- Last intermediate gear of a micro servo; it drives the output wheel and carries the train's highest tooth force. Heights start at its own underside.
- Below: a fixed ground pin, 0.6 mm, ends at height 2.15.
- Above: the cover has a 1.03 mm bore on the same axis, from 3.65 to 4.5.
- Driven by 7 teeth, module 0.25, axis 3.02 mm away, up to height 1.1.
- Drives 17 teeth, module 0.25, on that same far axis, from 1.15 to 3.5.
- 20-degree teeth, driving ones shifted out by 0.2, driven ones in by 0.2; the centre distance includes 0.02 of play.
- 8.7 mN m at a full-cell stall, briefly; 970 rpm free.
- Needed: 300,000 a year, for greased running in damp air.

This gear has a different bearing at each end, because the pin stops halfway up. The long pinion is hard to fill round a core that runs right through it, so I use a blind bore, 0.62 x 2.35 deep, 0.2 deeper than the pin reaches. On top the gear has its own pivot, 1.0 across and 0.85 high, running in the cover. The pinion is thus held at both ends.

The wheel has 17 teeth and the pinion 7, both at module 0.25. At a stall the pinion pushes with 8.7 / 0.875 = 9.9 N. The face is 2.35 wide, so that is 17 MPa, or about 62 at the root with a factor of 3.7. Acetal yields at 65: enough for a jam, with little in hand.

Wheel, pinion and pivot are one acetal moulding. A pin in the cavity forms the bore, and three sunk gates lie round it in the wheel's web. The pivot's end is chamfered, since the cover is fitted over it blind.

The model, in FreeCAD:

```python
"""Fourth gear."""

import math
import FreeCAD as App
import Part
from FreeCAD import Vector


def step(point, distance, angle):
    """The point that lies at a distance and an angle from another."""
    return point + Vector(distance * math.cos(math.radians(angle)), distance * math.sin(math.radians(angle)), 0)


RUNNING_PLAY = 0.02
SMALL_LEAD_IN = 0.15
MESHES = [  # module, teeth of pinion and wheel, their addenda in modules, width
    (0.15, 9, 20, 1.1, 1.05, 0.7),
    (0.15, 9, 31, 1.1, 1.05, 0.7),
    (0.15, 9, 31, 1.1, 1.05, 0.75),
    (0.25, 7, 17, 1.0, 1.0, 1.05),
    (0.25, 7, 17, 1.0, 1.0, 2.35),
]
MODULES, PINIONS, WHEELS, PINION_ADDENDA, WHEEL_ADDENDA, FACES = zip(*MESHES)
PRESSURE_ANGLE, SHIFT, PINION_ROOT_ROOM, WHEEL_ROOT_ROOM = 20, 0.2, 0.1, 0.05  # each pinion is shifted out and its wheel in
WELL_Z = 13.4
WHEEL_GAP = 0.1
TIERS = [WELL_Z + WHEEL_GAP * k + sum(FACES[1:k]) for k in range(1, 5)]
WHEEL_Z = [TIERS[1], *TIERS]  # gear 1 hangs pinion down, so its wheel shares the tier of gear 3's
PIN_D = 0.6
PIN_2_L = 6
PIN_2_Z = 11.3
PIVOT_D = 1.0
PIVOT_H = 0.85
BLIND_BORE_H = PIN_2_Z + PIN_2_L + 2 * WHEEL_GAP - WHEEL_Z[3]
DIMPLE_D, DIMPLE_H, DIMPLES, DIMPLE_RING = 0.6, 0.2, 3, 0.6  # sunk gates in each wheel's web, on a ring of 0.6 x its pitch circle
COUNTERSINK_ANGLE = 82


def gear_outline(module, teeth, shift, addendum, dedendum):
    """Involute teeth about the origin, the first on +X. Each gap ends in one full round, which runs into both flanks."""
    alpha = math.radians(PRESSURE_ANGLE)
    pitch_r = module * teeth / 2
    base_r, tip_r, root_r = pitch_r * math.cos(alpha), pitch_r + module * (addendum + shift), pitch_r - module * (dedendum - shift)

    def half_tooth(r):
        pressure = math.acos(min(base_r / r, 1))
        return math.degrees((math.pi / 2 + 2 * shift * math.tan(alpha)) / teeth + math.tan(alpha) - alpha - math.tan(pressure) + pressure)

    def flank(r, side, turn):
        return step(Vector(), r, turn + side * half_tooth(r))

    half_gap = math.radians(180 / teeth - half_tooth(base_r))
    round_r = root_r * math.cos(half_gap) / (1 - math.sin(half_gap))
    radial = base_r - round_r > module / 20  # a straight piece lies between the round and the involute
    start_r = base_r if radial else round_r
    middle_r = (2 * start_r + tip_r) / 3
    curves = []
    for k in range(teeth):
        middle = 360 * k / teeth
        if radial:
            curves.append(Part.LineSegment(flank(round_r, -1, middle), flank(base_r, -1, middle)))
        curves.append(Part.Arc(*(flank(r, -1, middle) for r in (start_r, middle_r, tip_r))))
        curves.append(Part.Arc(flank(tip_r, -1, middle), step(Vector(), tip_r, middle), flank(tip_r, 1, middle)))
        curves.append(Part.Arc(*(flank(r, 1, middle) for r in (tip_r, middle_r, start_r))))
        if radial:
            curves.append(Part.LineSegment(flank(base_r, 1, middle), flank(round_r, 1, middle)))
        curves.append(Part.Arc(flank(round_r, 1, middle), step(Vector(), root_r, middle + 180 / teeth), flank(round_r, -1, middle + 360 / teeth)))
    return Part.Face(Part.Wire([curve.toShape() for curve in curves]))


def pinion_outline(mesh):
    return gear_outline(MODULES[mesh], PINIONS[mesh], SHIFT, PINION_ADDENDA[mesh], WHEEL_ADDENDA[mesh] + PINION_ROOT_ROOM)


def wheel_outline(mesh):
    return gear_outline(MODULES[mesh], WHEELS[mesh], -SHIFT, WHEEL_ADDENDA[mesh], PINION_ADDENDA[mesh] + WHEEL_ROOT_ROOM)


def gate_places(mesh):
    """Where a wheel is gated, in its flat face."""
    return [step(Vector(), DIMPLE_RING * MODULES[mesh] * WHEELS[mesh] / 2, 360 * k / DIMPLES) for k in range(DIMPLES)]


def gate_dimple(place):
    """Keeps the scar of a gate below the face."""
    return Part.makeCone(DIMPLE_D / 2, DIMPLE_D / 2 - DIMPLE_H / 4, DIMPLE_H, place)


number = 4
axle_d = PIN_D

length = FACES[number - 1] + WHEEL_GAP + FACES[number]
bore_r = (axle_d + RUNNING_PLAY) / 2

wheel = wheel_outline(number - 1).extrude(Vector(0, 0, FACES[number - 1]))
pinion = pinion_outline(number).extrude(Vector(0, 0, length))
pivot = Part.makeCylinder(PIVOT_D / 2, PIVOT_H, Vector(0, 0, length))
pivot_end = [e for e in pivot.Edges if e.BoundBox.ZMin > length + PIVOT_H / 2]
pivot = pivot.makeChamfer(SMALL_LEAD_IN, pivot_end)
gear = wheel.fuse(pinion).fuse(pivot).removeSplitter()

for place in gate_places(number - 1):
    gear = gear.cut(gate_dimple(place))

sink_r = bore_r + SMALL_LEAD_IN
gear = gear.cut(Part.makeCylinder(bore_r, BLIND_BORE_H))
gear = gear.cut(Part.makeCone(sink_r, 0, sink_r / math.tan(math.radians(COUNTERSINK_ANGLE / 2))))

result = gear.removeSplitter()
Part.show(result)
```
